- Holds interchangeable tools on the open end of a hollow arm; air at 3 bar passes through it into the tool.
- Datum: end face of the arm's aluminium collar, depths inward.
- Collar: 56.3 mm seal bore to 5 mm deep, with a lead-in from 57.5 mm; M56 × 1.5 thread from there to 10 mm, set with anaerobic sealant; 56.4 mm relief below it; floor at 13 mm with a 48 mm hole. The O-ring here is 54 × 1.5.
- Tool: M50 × 1.5 male thread up to 17 mm long, with a 50 × 2 O-ring behind it that seals in a 53 mm bore.
- Loads: 100 N sideways at the tool, and the air's thrust.
- Sea water, frequent tool changes, removable with a pin spanner when worn.
- 200 a year.

The ring is an adapter between two threads, turned from 6061 tube. It matches the collar's metal, so the pair does not corrode galvanically, and it is anodised black.

The air pushes ring and tool out together over the collar's seal bore, so the collar's thread holds 0.3 × π/4 × 56.3² = 750 N. The thinnest wall under thrust, 2 mm, lies between the outer O-ring's groove and the tool's thread. The air's push on this wall's own 327 mm² goes into the outer thread below the groove, so the wall carries 750 − 0.3 × 327 = 650 N and sees 2 MPa.

The ring bottoms on the collar's floor, which leaves 0.2 mm under its 58 mm rim. The depth is then set in one place only. The outer O-ring's groove, 2.5 mm wide, lies directly above the thread, and a 56.2 mm land keeps it centred in the seal bore.

Inside, the M50 thread is 17 mm long. The mouth is 53 mm across and 6 mm deep, with a 20° lead-in from 54.4 mm, so the tool's O-ring is not cut at each change. A 3 mm hole in the rim takes the spanner's pin. The sealant in the outer thread keeps the ring from coming out with a tool; should a tool stick, hold the ring with the spanner.

The part in OpenSCAD (millimetres):

```openscad
// End ring. z = 0 is the collar's end face and z runs outward, so depths in the collar are negative.

$fn = 96;

STOCK = 2;
SLIDE = 0.05;  // play on each side of the land in the seal bore
EDGE = 0.5;  // chamfer on the rim's outer edge
TURNED_LEAD = 20;
END_THREAD = 56;
END_RING_DEPTH = 13;
END_THREAD_DEPTH = 5;
END_SEAL = [54, 1.5];
END_SEAL_W = 2.5;
END_SEAL_BORE = 56.3;
END_RING_D = 58;
END_RING_LENGTH = 10;
END_RING_GAP = 0.2;
END_RING_MOUTH = 53;
END_RING_MOUTH_DEPTH = 6;
TOOL_THREAD = 50;
TOOL_LEAD_D = 54.4;
HOOK_HOLE = [3, 2, 2.5];  // for a pin spanner: diameter, depth and place
THREAD_CHAMFER = 1;

// The length of a seal's lead-in from one diameter to another.
function ramp(d0, d1, degrees = TURNED_LEAD) = abs(d1 - d0) / 2 / tan(degrees);

TOOL_SEAT_Z = END_RING_LENGTH - END_RING_MOUTH_DEPTH;
LAND_D = END_SEAL_BORE - 2 * SLIDE;

// The corners (diameter, z) of the outside and the bore, both in rising z.
outside = [
    [END_THREAD - 2 * THREAD_CHAMFER, -END_RING_DEPTH],
    [END_THREAD, -END_RING_DEPTH + THREAD_CHAMFER],
    [END_THREAD, -END_THREAD_DEPTH],
    [END_SEAL[0], -END_THREAD_DEPTH],
    [END_SEAL[0], END_SEAL_W - END_THREAD_DEPTH],
    [LAND_D, END_SEAL_W - END_THREAD_DEPTH],
    [LAND_D, END_RING_GAP],
    [END_RING_D, END_RING_GAP],
    [END_RING_D, END_RING_LENGTH - EDGE],
    [END_RING_D - 2 * EDGE, END_RING_LENGTH]
];
bore = [
    [TOOL_THREAD, -END_RING_DEPTH],
    [TOOL_THREAD, TOOL_SEAT_Z],
    [END_RING_MOUTH, TOOL_SEAT_Z],
    [END_RING_MOUTH, END_RING_LENGTH - ramp(END_RING_MOUTH, TOOL_LEAD_D)],
    [TOOL_LEAD_D, END_RING_LENGTH]
];

module half_section() {
    polygon([
        for (p = outside) [p[0] / 2, p[1]],
        for (k = [len(bore) - 1 : -1 : 0]) [bore[k][0] / 2, bore[k][1]]
    ]);
}

module hook_hole() {
    translate([-END_RING_D / 2 - STOCK, 0, HOOK_HOLE[2]])
        rotate([0, 90, 0])
            cylinder(d = HOOK_HOLE[0], h = HOOK_HOLE[1] + STOCK);
}

difference() {
    rotate_extrude() half_section();
    hook_hole();
}
```
